- Sets the distance between a ball bearing and a gear's wave generator on a hollow motor shaft, and turns with them at up to 960 rpm.
- Datum: the bearing's front face.
- The bearing's inner ring is 10 in the bore and about 12.9 outside. Only this ring may be touched.
- The wave generator must stop 21 mm from the datum. It is pressed on with about 2.5 kN, and the spacer takes that force.
- The shaft between them is 9.8 across. Just at the bearing it tapers up to 10 over 0.5 mm.
- A fixed bore of 13 mm surrounds it.
- 18 a year; sealed inside the joint.

The spacer is a stop for pressing: its length alone places the wave generator. It is a plain sleeve 21 mm long, turned from 6061 bar and bored, with both ends square to the bore.

The bore is 10 mm, which slides over the 9.8 shaft with 0.1 all round. Outside, 12 mm keeps it on the bearing's inner ring, and leaves 0.5 to the fixed bore, or 0.4 if it sits off centre.

All edges are chamfered 0.15. At the bearing end that clears the shaft's taper. The end faces keep about 24 mm². The bearing's ring has a rounded edge of its own, about 0.3 at the bore, so only some 19 mm² touch there. 2.5 kN press them with about 130 MPa, well under the 275 MPa at which 6061-T6 yields. Steel would add weight to the rotor and isn't needed.

The model, in CadQuery:

```python
"""Rotor spacer. The bearing's front face, the datum, lies at z = -1, and the wave generator stops at z = 20."""

import cadquery as cq

SPLINE_Z = 21
FRONT_Z = -6
ROTOR_BEARING = (10, 19, 5)
SPACER_D = 12

FRONT_TOP = FRONT_Z + ROTOR_BEARING[2]
WAVE_Z = SPLINE_Z - 1

result = (
    cq.Workplane("XY", origin=(0, 0, FRONT_TOP))
    .circle(SPACER_D / 2)
    .circle(ROTOR_BEARING[0] / 2)
    .extrude(WAVE_Z - FRONT_TOP)
    .faces("|Z")
    .edges()
    .chamfer(0.15)
)
```
